A tilting table hangs on a trunnion, and a hardened steel worm below swings it through 90°. Your part is the wheel between them.

Datum: the trunnion's axis, and the outer face of the table housing's 15 mm end plate. The plate may be drilled anywhere; it reaches 46 mm below the axis and 157 mm to each side. The trunnion's hub is 72 mm in diameter and 48 mm long.

The worm's axis lies 130.4 mm from the trunnion's and 25 mm out from the plate. With the table level it sits 16° behind straight down. The worm has one right-hand start, lead 7.88 mm, pitch diameter 30 mm and outside diameter 35 mm. As the table tilts forward, the wheel's lower edge moves rearward.

An arc slot for the end stop, 22 mm wide at 88 mm radius, starts 48.1 mm out from the plate and is 15.9 mm deep. A pin straight below the axis at level must run in it.

The load is 1,050 N m, and the worm's supports give a little under it. 300 a year.

Only 90° of travel is needed, so half a wheel will do. I cast it in pearlitic ductile iron, which runs on hardened steel without galling. Sand casting suits its 46 mm thickness and the full ring round the hub.

92 teeth of module 2.5 give a pitch radius of 115.4 mm and a tooth force of 9.1 kN. Straight gaps would meet the worm at a point. The 30 gaps that come into mesh are therefore throated over 21 mm of the 38 mm rim, centred on the worm. Each flank falls away 0.15 mm toward the throat's ends, so these stay free when the supports give. Hobbing cuts the straight gaps and a ball mill sinks the throats.

The teeth start 8 mm off the end plate. Four M10 screws and two 10 mm dowels sit no lower than 34 mm under the axis, where there is still plate. At 83 mm radius the dowels alone would carry the torque at 80 MPa. A 20 mm stop pin is pressed 34 mm deep.

The part in FreeCAD (millimetres):

```python
"""Tilt sector. A throated worm wheel of pearlitic ductile iron: each crowned flank bears on the worm along the middle of a line."""

import FreeCAD as App
import Part
from FreeCAD import Vector
from math import acos, asin, atan2, cos, degrees, hypot, pi, radians, sin, sqrt, tan

CLEAR = {3: 3.4, 4: 4.5, 5: 5.5, 6: 6.6, 8: 9, 10: 11, 12: 13.5}
COUNTERBORE = {8: 14.5, 10: 17.5}
DOWEL_D = 10
DOWEL_PRESS = 0.03
HUB_D = 72
HOUSING_RIGHT = 190
MODULE, BACKLASH = 2.5, 0.1
SECTOR_TEETH, SECTOR_WIDTH, SECTOR_BOSS, SECTOR_BOSS_R, SECTOR_HUB_R, SECTOR_TOP = 92, 38, 8, 104, 50, 4
SECTOR_SCREWS = [(side * y, z) for side in (-1, 1) for y, z in ((56, -30), (92, -14))]
SECTOR_DOWELS = [(side * 76, -34) for side in (-1, 1)]
WORM_D = 30
WORM_ANGLE = degrees(asin(MODULE / WORM_D))
WORM_LEAD = pi * MODULE / cos(radians(WORM_ANGLE))
SECTOR_R = SECTOR_TEETH * WORM_LEAD / (2 * pi)
WORM_X, WORM_DROP = 215, SECTOR_R + WORM_D / 2
SECTOR_TWIST = degrees(tan(radians(WORM_ANGLE)) / SECTOR_R)  # of its teeth, for each mm of their width
WORM_GAP = WORM_LEAD / 2 + BACKLASH  # at the pitch line
SECTOR_SHIFT = 0.9  # modules; beside the throat the gaps run out straight, so much shallower
THROAT_Z, THROAT_HALF, THROAT_CLEARANCE = WORM_X - HOUSING_RIGHT, 10.5, 0.3 * MODULE  # the gaps wrap the worm; the last is the room under its crest
THROAT_CROWN = 0.15  # each flank falls away toward the throat's ends, so that they stay free when the worm's supports give under load
THROAT_FIRST, THROAT_GAPS = 2, 30  # counted from the front end; the other gaps never come into mesh
STOP_R = 88
STOP_D = 20
STOP_DEPTH = 34
STOP_AT = (0, -STOP_R)
UP, DOWN = Vector(0, 0, 1), Vector(0, 0, -1)


def polar(r, angle):
    return Vector(r * cos(radians(angle)), r * sin(radians(angle)), 0)


def bore(d, depth, at, way=DOWN):
    return Part.makeCylinder(d / 2, depth, at, way)


def counterbored(d, sink, depth, at):
    return [bore(COUNTERBORE[d], sink, at), bore(CLEAR[d], depth, at)]


def seated(d, depth, at, way=DOWN, lead=0.5):
    """A bore with a lead-in."""
    return [bore(d, depth, at, way), Part.makeCone(d / 2 + lead, d / 2, lead, at, way)]


def gear_wire(teeth, helix, only, shift):
    """Involute teeth of 20 degrees, with a tooth centred on +x; "only" numbers the teeth of a part wheel, and "shift" moves flanks and roots outward."""
    pitch_r = MODULE * teeth / (2 * cos(radians(helix)))
    pressure = atan2(tan(radians(20)), cos(radians(helix)))
    base_r, root_r, tip_r = pitch_r * cos(pressure), pitch_r - (1.25 - shift) * MODULE, pitch_r + MODULE
    involute = lambda a: tan(a) - a
    half = lambda r: degrees((pi / 2 + 2 * shift * tan(radians(20))) / teeth - BACKLASH / (2 * pitch_r) + involute(pressure) - involute(acos(base_r / r)))
    radii = [root_r + (tip_r - root_r) * share for share in (0, 0.4, 1)]
    step = 360 / teeth
    edges = []
    for k in only:
        way = k * step
        rising = [polar(r, way - half(r)) for r in radii]
        falling = [polar(r, way + half(r)) for r in reversed(radii)]
        root = [polar(root_r, way + a) for a in (half(root_r), step / 2, step - half(root_r))]
        edges.append(Part.Arc(*rising).toShape())
        edges.append(Part.Arc(rising[-1], polar(tip_r, way), falling[0]).toShape())
        edges.append(Part.Arc(*falling).toShape())
        edges.append(Part.Arc(*root).toShape())
    ends = [polar(root_r, k * step - half(root_r)) for k in (only[-1] + 1, only[0])]
    edges.append(Part.makeLine(*ends))
    return Part.Wire(edges)


def sector_blank(rim_r, fillet=12):
    """The half wheel and the ring round the trunnion."""
    rim_x = sqrt(rim_r ** 2 - SECTOR_TOP ** 2)
    reach = SECTOR_HUB_R + fillet
    centre = Vector(sqrt(reach ** 2 - (SECTOR_TOP + fillet) ** 2), SECTOR_TOP + fillet, 0)
    foot = Vector(centre.x, SECTOR_TOP, 0)
    middle = centre + (Vector(0, -1, 0) - centre * (1 / reach)).normalize() * fillet
    touch = centre * (SECTOR_HUB_R / reach)
    left = lambda p: Vector(-p.x, p.y, 0)
    end = Vector(rim_x, SECTOR_TOP, 0)
    curves = [
        Part.Arc(left(end), Vector(0, -rim_r, 0), end),
        Part.LineSegment(end, foot),
        Part.Arc(foot, middle, touch),
        Part.Arc(touch, Vector(0, SECTOR_HUB_R, 0), left(touch)),
        Part.Arc(left(touch), left(middle), left(foot)),
        Part.LineSegment(left(foot), left(end)),
    ]
    return Part.Face(Part.Wire([c.toShape() for c in curves]))


SECTOR_T = SECTOR_BOSS + SECTOR_WIDTH
SECTOR_SINK = 20
WORM_TIP_R, WORM_ROOT_R = WORM_D / 2 + MODULE, WORM_D / 2 - 1.25 * MODULE
SECTOR_STEP = 360 / SECTOR_TEETH
THROAT_START = (THROAT_FIRST - 0.5) * SECTOR_STEP - 180 + (THROAT_Z - SECTOR_BOSS - SECTOR_WIDTH / 2) * SECTOR_TWIST


def throat_flank(side, reach, z, half=WORM_GAP / 2):
    """The point of a gap on +x that the worm's flank touches, "reach" from the worm's axis toward the wheel and z beside it; "half" is half the gap at the pitch line."""
    r, rise, flank = hypot(reach, z), WORM_LEAD / (2 * pi), tan(radians(20))
    along = side * (half + THROAT_CROWN * (z / THROAT_HALF) ** 2 - (r - WORM_D / 2) * flank) + rise * atan2(z, reach)
    slope = side * flank * reach / r + rise * z / r ** 2
    touch = (reach - WORM_D / 2) / slope  # along the worm, where the flank's normal meets the pitch line
    turn = App.Rotation(UP, degrees((along - touch) / SECTOR_R))
    return turn.multVec(Vector(WORM_DROP - reach, touch, THROAT_Z + z))


def throat_section(z):
    """A gap of the worm wheel with its round root, z beside the worm's axis."""
    crest, bottom = (sqrt(r ** 2 - z ** 2) for r in (WORM_TIP_R, WORM_TIP_R + THROAT_CLEARANCE))
    near, far = [[throat_flank(side, reach, z) for reach in (crest, (crest + WORM_ROOT_R) / 2, WORM_ROOT_R)] for side in (-1, 1)]
    root = Vector(WORM_DROP - bottom, WORM_LEAD * atan2(z, bottom) / (2 * pi), THROAT_Z + z)
    curves = [
        Part.Arc(near[2], near[1], near[0]),
        Part.Arc(near[0], root, far[0]),
        Part.Arc(far[0], far[1], far[2]),
        Part.LineSegment(far[2], near[2]),
    ]
    return Part.Wire([c.toShape() for c in curves])


twist = SECTOR_WIDTH * SECTOR_TWIST
teeth = gear_wire(SECTOR_TEETH, WORM_ANGLE, range(-SECTOR_TEETH // 2 - 1, 2), SECTOR_SHIFT)
teeth.Placement = App.Placement(Vector(0, 0, SECTOR_BOSS), App.Rotation(UP, -twist / 2))
throat = Part.makeLoft([throat_section(THROAT_HALF * k / 4) for k in range(-4, 5)], True, False, False, 8)

# the teeth follow a helix round the wheel's axis
spine = Part.Wire([Part.makeLine(Vector(0, 0, SECTOR_BOSS), Vector(0, 0, SECTOR_T))])
helix = Part.makeHelix(360 / twist * SECTOR_WIDTH, SECTOR_WIDTH, 1)
helix.translate(Vector(0, 0, SECTOR_BOSS))
sweep = Part.BRepOffsetAPI.MakePipeShell(spine)
sweep.setAuxiliarySpine(helix, True, 0)
sweep.add(teeth)
sweep.build()
sweep.makeSolid()

sector = sweep.shape().common(Part.makeBox(300, 150 + SECTOR_TOP, SECTOR_T + 10, Vector(-150, -150, 0)))
sector = sector.fuse(sector_blank(SECTOR_BOSS_R).extrude(Vector(0, 0, SECTOR_T))).removeSplitter()

holes = seated(HUB_D, SECTOR_T, Vector(0, 0, 0), UP)
for x, y in SECTOR_SCREWS:
    holes += counterbored(10, SECTOR_SINK, SECTOR_T, Vector(x, y, SECTOR_T))
for x, y in SECTOR_DOWELS:
    holes.append(bore(DOWEL_D, SECTOR_T, Vector(x, y, SECTOR_T)))
stop = Vector(*STOP_AT, SECTOR_T)
holes += seated(STOP_D - DOWEL_PRESS, STOP_DEPTH, stop)
holes.append(bore(STOP_D - 0.5, STOP_DEPTH + 0.7, stop))
sector = sector.cut(holes)

throats = [throat.rotated(Vector(0, 0, 0), UP, THROAT_START + k * SECTOR_STEP) for k in range(THROAT_GAPS)]
result = sector.cut(throats)
Part.show(result)
```
